A waiter robot carries its trays ahead of its base, and ballast under the tail keeps it from tipping forward. 100 are needed a year.

Datum: the body's axis at floor level, y aft, z up.

- The ballast must give at least 30 N m about a line across the floor at y = −152, and weigh no more than 10.5 kg.
- It hangs from the flat underside of an 8 mm plate at z = 100, which has two 9 mm holes at (±50, 256).
- Castors swivel on either side and sweep circles of radius 63 about (±170, 214).
- A cover closes the space behind at y = 297.
- Nothing may hang lower than z = 12.
- The floor is mopped, so the part gets splashed.

The ballast needs weight as far back as it can go, in a space about 88 high between two castors. Steel is dense and cheap, and a length sawn from 80 mm square bar needs no shaping.

At 190 × 80 × 80 it weighs 9.5 kg. With its middle at y = 250 it gives 9.5 × 9.81 × 0.402 = 37 N m. Its ends at x = ±95 leave 12 mm to the castors' circles. It reaches from y = 210 to 290 and ends 20 above the floor.

Two M8 threads in the top take screws through the plate. They are 20 deep, so an M8 × 25 screw gets 17 mm of thread. The tap drill goes on to 24. The threads lie 6 behind the block's middle, to meet the plate's holes. Powder coating keeps off rust from mop water.

The model, in FreeCAD:

```python
"""Counterweight, drawn about the middle of its underside, which lies at (0, 250, 20) from the datum."""

import FreeCAD as App
import Part
from FreeCAD import Vector

WEIGHT, WEIGHT_Y, WEIGHT_SCREWS = (190, 80, 80), 250, ((-50, 256), (50, 256))  # the chassis is heavy at the back, against the overhang of the trays
DOWN = Vector(0, 0, -1)


def bore(shape, places, d, depth):
    """Holes that go down from each place."""
    return shape.cut([Part.makeCylinder(d / 2, depth, place, DOWN) for place in places])


def blind(shape, places, d, depth, drill=None):
    """Drilled holes with the drill's point; a tapped one has its tap drill go on beyond the thread."""
    core, end = drill or (d, depth)
    shape = bore(shape, places, d, depth)
    if drill:
        shape = bore(shape, places, core, end)
    return shape.cut([Part.makeCone(core / 2, 0, 0.3 * core, place + DOWN * end, DOWN) for place in places])


WEIGHT_TAPS, WEIGHT_TAP = [Vector(x, y - WEIGHT_Y, WEIGHT[2]) for x, y in WEIGHT_SCREWS], (20, 24)  # depth of the thread and of its drill

weight = Part.makeBox(*WEIGHT, Vector(-WEIGHT[0] / 2, -WEIGHT[1] / 2, 0))
weight = blind(weight, WEIGHT_TAPS, 8, WEIGHT_TAP[0], (6.8, WEIGHT_TAP[1]))

result = weight.removeSplitter()
Part.show(result)
```
